On the vacuum side of a feedthrough, the gap between a thermocouple wire and its alumina tube must be closed gas-tight. The datum is the tube's inner end face.

- Tube: 3.75 mm outside, metallised, with a 0.2 mm chamfer at the end; bore 1.5 mm.
- Wire: 1.3 mm, on the axis, running on into the vacuum.
- An earthed sleeve ends 3.8 mm up the tube; at least 2 mm of ceramic must stay bare.
- Earthed housing: a 17.45 mm bore whose axis lies 5.59 mm from the wire. Its mouth lies 0.3 mm up the tube from the datum and is rounded at 1.6 mm. Keep 1 mm away.
- Load: 10 N along the wire, either way.
- 1 bar difference, 450 °C bake, repeated heating.
- Yearly need: 12,000.

The part has two joints of different size, so it is a stepped cup: a skirt over the ceramic and a collar round the wire. Kovar follows alumina's expansion closely, and a 0.325 mm wall keeps what difference remains from loading the ceramic hard.

The skirt has a 3.8 mm bore and is 1.5 mm deep. Less the tube's chamfer, that leaves a 1.3 mm braze lap, four wall thicknesses, and 2.3 mm of ceramic stay bare. Its 4.45 mm outside keeps 1.1 mm from the housing's rounded mouth.

The collar is 2 mm across with a 1.35 mm bore, 1.8 mm long including the floor. At 10 N the wire's braze sees 10/(π × 1.3 × 1.8) = 1.4 MPa.

Both bores must be concentric or the wire would bind in the tube, so I bore and turn the part from bar in one set-up. Nickel plating keeps the braze's silver out of the alloy.

CAD program (OpenSCAD, mm):

```openscad
// Seal cap.

$fn = 96;

BRAZE_GAP = 0.05;  // on the diameter of every brazed fit
CAP_HOLE_D = 4.5;
SEAL_BORE = 3.8;  // of sleeve and seal cap
SEAL_D = CAP_HOLE_D - BRAZE_GAP;
SEAL_WALL = (SEAL_D - SEAL_BORE) / 2;
SEAL_SKIRT = 1.5;
COLLAR_D = 2;
COLLAR_L = 1.8;
WIRE_D = 1.3;
COLLAR_BORE = WIRE_D + BRAZE_GAP;
eps = 0.01;

// a skirt over the insulator's inner end and a collar round the wire
module seal_cap() {
    difference() {
        union() {
            translate([0, 0, -SEAL_WALL])
                cylinder(d = SEAL_D, h = SEAL_WALL + SEAL_SKIRT);
            translate([0, 0, -COLLAR_L])
                cylinder(d = COLLAR_D, h = COLLAR_L);
        }
        cylinder(d = SEAL_BORE, h = SEAL_SKIRT + eps);
        translate([0, 0, -COLLAR_L - eps])
            cylinder(d = COLLAR_BORE, h = COLLAR_L + SEAL_SKIRT + 2 * eps);
    }
}

seal_cap();
```
